The upper end of a hobby servo's output shaft needs a bearing in the plastic cover. Heights are from the top of the shaft's collar; mm.

- Shaft: acetal, Ø6.0 at height 0, narrowing upward by 0.5° a side. It swings ±90°.
- Collar: Ø6.71 at its top, directly below. The shaft needs 0.1 of end float.
- Cover: PA6-GF30, with a bore Ø8.985 from height 0 up to a flat seat at 2.6.
- Radial load: up to 52 N at stall.
- Surroundings: 0 to 50 °C, greased, some dust.
- The bearing must not work loose in vibration.
- Price matters more than the last hundredth of play; 200,000 are needed a year.

The price rules out a ball bearing, and the load does not need one: 52 / (6 × 2.5) = 3.5 MPa. I mould a plain ring in unfilled PA6, which runs well against the acetal shaft and has no glass to scratch it.

The ring is 2.5 mm high. Pushed against the seat, it leaves the required 0.1 mm above the collar. Its 9 mm outside is 0.015 mm larger than the cover's bore, and a 0.3 mm chamfer starts the press. If the press relaxes, the collar still traps the ring.

The bore is 6.1 mm at the lower face and has the same 0.5° draft as the shaft, so the play stays even along its length. I allow 0.1 mm because the bore closes slightly when pressed in, and again when the nylon warms. A small lead-in guides the shaft during assembly.

The part in CadQuery (millimetres):

```python
"""Output bush. Upper bearing of the output gear, pressed into the cover. z = 0 is its lower face, 0.1 above the top of the collar"""

import math
import cadquery as cq

DRAFT = 0.5
LEAD_IN = 0.3
BUSH_PLAY = 0.1  # closes a little when the bush is pressed in, and again when it is warm
PIN_LEAD_IN = 0.15
SHAFT_D = 6
BUSH_D = 9
BUSH_H = 2.5


def lean(height, draft=DRAFT):
    """How far a drafted wall moves in over that height."""
    return height * math.tan(math.radians(draft))


bore_r = (SHAFT_D + BUSH_PLAY) / 2
bore = cq.Solid.makeCone(bore_r, bore_r - lean(BUSH_H), BUSH_H)
# A 45 degree lead-in at the lower end of the bore
mouth = cq.Solid.makeCone(bore_r + PIN_LEAD_IN, bore_r - PIN_LEAD_IN, 2 * PIN_LEAD_IN)

bush = (
    cq.Workplane("XY")
    .circle(BUSH_D / 2)
    .extrude(BUSH_H)
    .faces(">Z")
    .edges()
    .chamfer(LEAD_IN)
    .cut(bore)
    .cut(mouth)
)

result = bush
```
